This cover closes the battery bay in a small robot's belly, 13 mm above the floor. Datum: the middle of the bay's mouth at belly level; x backward, z up.

- Bay: mouth 51.6 x 64.6 mm, long in y; roof at z = 20.
- Pack: 50 x 63 x 16 mm, 100 g. Foam pads 2.5 mm thick lie above it, and should be squeezed by about a quarter.
- Two housing pockets at x = -7.2, y = ±36.2: 26.3 mm long in x, reaching out to y = ±39.5, ceiling at z = 3.6 with pilots for 2 mm screws.
- Lift the tail, about 2 N, or 45 N under a paw, over thin door strips, up to the edge of a ball housing at x = 27, z = -8.6.
- Screw heads must not stand proud; the owner can pry the cover out.
- 30,000 a year.

The foam sets the plate's thickness. At 2.2 mm the bay keeps 17.8 mm, so the pads over the 16 mm pack are squeezed from 2.5 to 1.8 mm. That holds the pack still and leaves it some room to swell.

I mould the cover in ABS. An ear on each short side, 3.6 mm high, bears against its pocket's ceiling. The screw heads sink 2.1 mm into wells and rest on 1.5 mm of material. The plate runs on under both ears at full thickness.

Two runners, 1.5 mm thick and 7 mm apart, slope down at 20 degrees from the belly to z = -9, over some 25 mm. They end just below the ball housing's edge, so a strip passes from one to the other. At 2 N the plate hardly bends; under a paw's 45 N it leans on the pack, which has to be tested.

The front edge stands back by 0.6 mm. A fingernail gets in there, and the gate's stub has room.

CAD program (build123d, mm):

```python
"""Battery cover. The plate runs on under both ears at its full thickness.

Drawn about the middle of the wheels' axle, x backward and z up: the brief's datum lies at (BAY_X, 0, FLOOR), which is (32.2, 0, -22).
"""

import math
from build123d import *

WHEEL_R = 35
THIN = 1.5  # inner walls
DRAFT = 0.6
CLEAR = 2.3
HEAD_ROOM = 4.4
GATE_ROOM = 0.6  # between a gate and the next piece, for its vestige
FLOOR = -22
BAY_X = 32.2
BAY_SIZE = (51.2, 64.2)
COVER_THICK, COVER_SCREW, COVER_EAR, COVER_EAR_HIGH = 2.2, (25, 36.2), (26, 6.4), 3.6
SKID_Y, SKID_SLOPE, SKID_LOW = 3.5, 20, 4  # two runners lift the tail over a sill; SKID_LOW: their end over the floor
Z = Vector(0, 0, 1)


def slope(degrees):
    return math.tan(math.radians(degrees))


def post(d, tip, root, at=(0, 0), draft=DRAFT):
    """A round boss, or the pin that cores a hole: d across at its tip, and wider toward its root."""
    way = math.copysign(1, root - tip)
    plane = Plane((*at, tip), x_dir=(0.6, 0.8, 0), z_dir=Z * way)
    if not draft:
        return Solid.make_cylinder(d / 2, abs(root - tip), plane)
    return Solid.make_cone(d / 2, d / 2 + abs(root - tip) * slope(draft), abs(root - tip), plane)


def block(size, tip, root, at=(0, 0), corner=0.0, draft=DRAFT):
    """A rib, pad or pocket: size at its tip, and wider toward its root."""
    with BuildPart() as solid:
        for z, grow in ((tip, 0), (root, abs(root - tip) * slope(draft))):
            with BuildSketch(Plane.XY.offset(z)), Locations(at):
                if corner:
                    RectangleRounded(size[0] + 2 * grow, size[1] + 2 * grow, corner + grow)
                else:
                    Rectangle(size[0] + 2 * grow, size[1] + 2 * grow)
        loft(ruled=True)
    return solid.part.solid()


def sides(x, y):
    return [(x, -y), (x, y)]


def cover_ear(side, grow, low):
    y0, y1 = BAY_SIZE[1] / 2 + 0.1 - 12 * grow, COVER_SCREW[1] + COVER_EAR[1] / 2 + grow
    return block((COVER_EAR[0] + 2 * grow, y1 - y0), FLOOR + COVER_EAR_HIGH, low, (COVER_SCREW[0], side * (y0 + y1) / 2), 1.5, 1)


end, low = BAY_X + BAY_SIZE[0] / 2 - 0.1, SKID_LOW - WHEEL_R
with BuildPart() as cover:
    add(block(BAY_SIZE, FLOOR + COVER_THICK, FLOOR, (BAY_X, 0), 1, 1))
    add(block((COVER_EAR[0], 2 * COVER_SCREW[1]), FLOOR + COVER_THICK, FLOOR, (COVER_SCREW[0], 0), draft=1))
    add([cover_ear(side, 0, FLOOR) for side in (-1, 1)])
    add(block((2 * GATE_ROOM, BAY_SIZE[1] + 2), FLOOR, FLOOR + COVER_THICK, (BAY_X - BAY_SIZE[0] / 2, 0), draft=1), mode=Mode.SUBTRACT)  # the front edge stands back, for the gate and a nail
    # Runners of the skid
    run = (FLOOR - low) / slope(SKID_SLOPE)
    ramp = Plane((end - 0.1, 0, low), z_dir=Z.rotate(Axis.Y, SKID_SLOPE))
    add([block((run + 2, THIN), low, FLOOR + 0.5, (end - run / 2 - 1.1, y)).split(ramp, keep=Keep.TOP) for _, y in sides(0, SKID_Y)])
    add([post(HEAD_ROOM, FLOOR + COVER_EAR_HIGH - THIN, FLOOR, at, 1) for at in sides(*COVER_SCREW)], mode=Mode.SUBTRACT)
    add([post(CLEAR, FLOOR + COVER_EAR_HIGH, FLOOR, at, 0) for at in sides(*COVER_SCREW)], mode=Mode.SUBTRACT)

result = cover.part
```
